A pair of these joins a snow plow's push beam to its float hinge. One machine is built a year, so two are needed.

The datum is the hinge axis, a 12 mm cross pin. The beam is a steel tube, 80 mm wide and 40 mm high with 5 mm corners. It ends 70 mm ahead of the datum, with its centre line 45 mm above. The forks sit against the tube's sides; other parts start 15 mm outside those sides. The floor is 155 mm above the datum.

Each fork also holds two 12 mm pins. A carry pin lies 110 mm ahead and 45 mm up. A spring pin lies 120 mm straight above the datum, and its spring pulls rearward with 150 N. When the beam has swung 18° down, the fork must land on a fixed 12 mm cross bar, 83 mm behind the datum and 52 mm above it. It also swings 11° up.

Worst load: 2.9 kN along the beam in one fork, from snow at one end of the blade. Salt and slush throughout.

Four jobs in one plane suit a single flat plate: 8 mm S235, cut by laser, welded to the tube and painted against the salt.

The front runs 90 mm along the tube. For the first 72 mm it is 30 mm high, which is the flat of the tube's side, so the plate lies flush. The long welds run onto the rounded corners: 3 mm out, the corner has dropped back by 5 − √(5² − 3²) = 1 mm, which the weld must fill. A horn rises to the spring pin. A tail reaches back, and its upper edge meets the stop bar at 18°. All three holes are 12.2 mm, and all corners are rounded by 5 mm.

The hinge lies below the beam, so the push also bends the fork. The weakest section is where the tube ends, with 41 mm of depth and a 39 mm arm: 2,900 × 39 / (8 × 41² / 6) = 50 MPa, plus 9 MPa of direct load. That is a quarter of the yield strength. Bearing at the hinge is 2,900 / (12 × 8) = 30 MPa.

The horn's tip swings at about 138 mm radius and clears the floor.

The model, in CadQuery:

```python
"""Beam fork. Its horn takes a lift-assist spring, and its tail meets the stop bar as the blade sinks.
x runs rearward and y up; the hinge axis is at x = -10, y = 120"""

import cadquery as cq

AXLE_Z = 165
SLAB = 8
PLATE = 5
PIN = 12
PIN_HOLE = 12.2
FLOAT_AT = (-10, 120)
BEAM_H = 40
BEAM_R = 5
BEAM_REAR = -80
FORK_FRONT, FORK_BOSS, FORK_TAIL, FORK_HORN = -170, 18, 105, 120
CARRY_AT = (-120, 240)
HELPER_Z = FLOAT_AT[1] + FORK_HORN
SIDES = (-1, 1)  # below and above the beam's centre line
HORN = (FLOAT_AT[0], HELPER_Z)

x, z = FLOAT_AT
low, high = (AXLE_Z + s * (BEAM_H / 2 - BEAM_R) for s in SIDES)
outline = [
    (FORK_FRONT, high), (FORK_FRONT, low), (BEAM_REAR - FORK_BOSS, low), (x - PIN, z - FORK_BOSS), (x + PIN, z - FORK_BOSS), (x + FORK_TAIL, z),
    (x + FORK_TAIL, z + FORK_BOSS), (x + 2 * FORK_BOSS, z + FORK_BOSS), (x + PIN, HELPER_Z + FORK_BOSS), (x - PIN, HELPER_Z + FORK_BOSS),
    (BEAM_REAR + FORK_BOSS, high),
]
fork = (
    cq.Workplane("XY")
    .polyline(outline).close()
    .extrude(SLAB)
    .edges("|Z").fillet(PLATE)
    .faces(">Z").workplane(origin=(0, 0, 0))
    .pushPoints([FLOAT_AT, HORN, (CARRY_AT[0], AXLE_Z)])
    .hole(PIN_HOLE)
)

result = fork
```
